Eight of these push keys sit on each toy remote, which makes 480,000 a year. Each one passes a thumb's press to a tactile switch whose plunger is 3.5 mm across, moves 0.25 mm and pushes back with 1.6 N. Measured up from the plunger's top, the case's face has its inside at 8.1 mm and its outside at 9.5 mm, with a round hole of 5.6 mm on the plunger's axis. Neighbouring keys are as close as 8.7 mm. The key must not fall out of the closed case, rattle loose from its switch or hold the switch pressed, whatever the tolerances. It is dropped into the upturned face before the board goes on.

A loose key that the case shuts in needs no clip, glue or hinge, and that pays at 480,000 a year. It is a round ABS moulding, so it can be dropped in at any angle.

The cap is 5.2 mm across, with 0.2 mm of play a side in its hole, and stands 0.9 mm proud. Pressed home, it is still 0.65 mm above the face, so the thumb feels the switch and not the case.

A flange 6.8 mm across and 1 mm thick is too wide for the hole and keeps the key in. It leaves 1.9 mm to the nearest neighbour's flange. Its top lies 0.35 mm under the face, so a case or board slightly out of size doesn't press the switch. Below it a stem of 2.7 mm, a little thicker toward the flange for draft, stands on the plunger.

The model, in build123d:

```python
"""Remote key, upright on its plunger's axis. z = 0 is the outside of the remote's back, so the plunger's top is at z = 24.5."""

from build123d import *

KEY_GAP = 0.35  # over a key's flange, so that no tolerance presses its switch
SWITCH_H = 9.5
REMOTE = dict(length=100, width=47.4, high=34, corner=13.5, bevel=2.9, seam=13.8, wall=1.4, lap=1.0, thicker=0.65)
REMOTE_KEY_D = 5.2
REMOTE_BOARD = dict(length=93, width=40.4, corner=10.5, thick=1.2)


def plane(axis, at):
    """The sketch plane across an axis. Its points are (x, y), (y, z) or (x, z)."""
    return {"z": Plane.XY.offset(at), "x": Plane.YZ.offset(at), "y": Plane.XZ.offset(-at)}[axis]


def sense(points):
    """1 for an outline that runs anticlockwise, else -1."""
    return 1 if sum(a[0] * b[1] - a[1] * b[0] for a, b in zip(points, points[1:] + points[:1])) > 0 else -1


def outline(points, at=0, axis="z"):
    """A sketch through corners (u, v) or (u, v, radius)."""
    face = Face(Wire.make_polygon([p[:2] for p in points[::sense(points)]]))
    for p in (p for p in points if len(p) > 2 and p[2]):
        face = face.fillet_2d(p[2], [face.vertices().sort_by_distance((*p[:2], 0))[0]])
    return plane(axis, at).location * face


def turned(profile, at=(0, 0)):
    """A profile of (radius, z) revolved about an upright axis."""
    with BuildPart() as part:
        revolve(outline(profile, 0, "y"), Axis.Z)
    return Pos(*at) * part.part


def push_key(d, foot, flange, top):
    """A key on a stem that stands on its switch; the flange keeps it in the case."""
    r = d / 2
    with BuildPart() as part:
        add(turned([(0, foot), (1.35, foot), (1.5, flange - 1), (r + 0.8, flange - 1), (r + 0.8, flange), (r, flange), (r - 0.05, top, 0.4), (0, top)]))
    return part.part


KEY_FLANGE = REMOTE["high"] - REMOTE["wall"] - KEY_GAP
d = REMOTE_KEY_D

result = push_key(d, REMOTE["seam"] + REMOTE_BOARD["thick"] + SWITCH_H, KEY_FLANGE, REMOTE["high"] + 0.9)
```
